We need 4,000 rear caps a year for a round underwater lamp that works at 1 MPa. The lamp's body ends in a flat face, the datum, with a 22.5 mm bore and an M28 × 1 thread outside; a ring nut on that thread holds the cap from behind and leaves a 23.4 mm opening. The cable comes ready potted in a fitting with an M6 shank, 6 mm long, and a 10 mm head with a face seal; it must leave 6 mm off the axis, always on the same side, its cores must not be twisted when the lamp is closed, and they need room inside for a little slack.

A screwed cap would twist the cores and leave the cable wherever the thread stops. So this one is a plug: held with the port on its proper side before the cores are plugged in, pushed straight in, then held by the nut.

It is turned from 6061 bar and hard anodised. The 22.4 mm plug carries one O-ring, 20 × 1.5 mm, on a 20 mm root; the 1.25 mm gap squeezes it by about a sixth. A rim 26.6 mm across and 2.5 mm thick stops on the body's face. Water pushes the cap in with 1 MPa × 398 mm² = 398 N, so the nut only has to hold it in air.

Behind the rim a 23 mm boss passes through the nut's opening. With the port 6 mm off centre, the fitting's head reaches 11 mm from the axis and still seals wholly on the boss. The floor is 6 mm thick, for the full length of the M6 shank. In front of it the plug is hollowed to 18.4 mm, which gives the cores their room.

The part in CadQuery (millimetres):

```python
"""Lamp cap. It is pushed in and doesn't turn, so that the cable always leaves on the same side. The body's end face, the datum, lies at z = -44.5; +Z points into the lamp."""

import cadquery as cq

LAMP_END = -44.5
LAMP_BACK = -50.5
LAMP_THREAD = 28
LAMP_BORE = 11.25
LAMP_PORT = 6
LAMP_PLUG, LAMP_PLUG_RING, LAMP_RIM, LAMP_BOSS_R, LAMP_HOLLOW = -40.3, -42.6, -47, 11.5, 9.2
LAMP_RINGS = (26.5, 20)


def at_z(z):
    return cq.Workplane("XY", origin=(0, 0, z))


land, rim = LAMP_BORE - 0.05, LAMP_THREAD / 2 - 0.7
cap = (
    cq.Workplane("XZ")
    .polyline([
        (0, LAMP_END),
        (LAMP_HOLLOW, LAMP_END),
        (LAMP_HOLLOW, LAMP_PLUG),
        (land - 0.3, LAMP_PLUG),
        (land, LAMP_PLUG - 0.5),
        (land, LAMP_END),
        (rim, LAMP_END),
        (rim, LAMP_RIM),
        (LAMP_BOSS_R, LAMP_RIM),
        (LAMP_BOSS_R, LAMP_BACK + 0.4),
        (LAMP_BOSS_R - 0.4, LAMP_BACK),
        (0, LAMP_BACK),
    ])
    .close()
    .revolve(360, (0, 0), (0, 1))
)
cap = cap.cut(at_z(LAMP_PLUG_RING - 1).circle(land).circle(LAMP_RINGS[1] / 2).extrude(2))
cap = cap.cut(at_z(LAMP_BACK).center(LAMP_PORT, 0).circle(6 / 2).extrude(LAMP_PLUG - LAMP_BACK))

result = cap
```
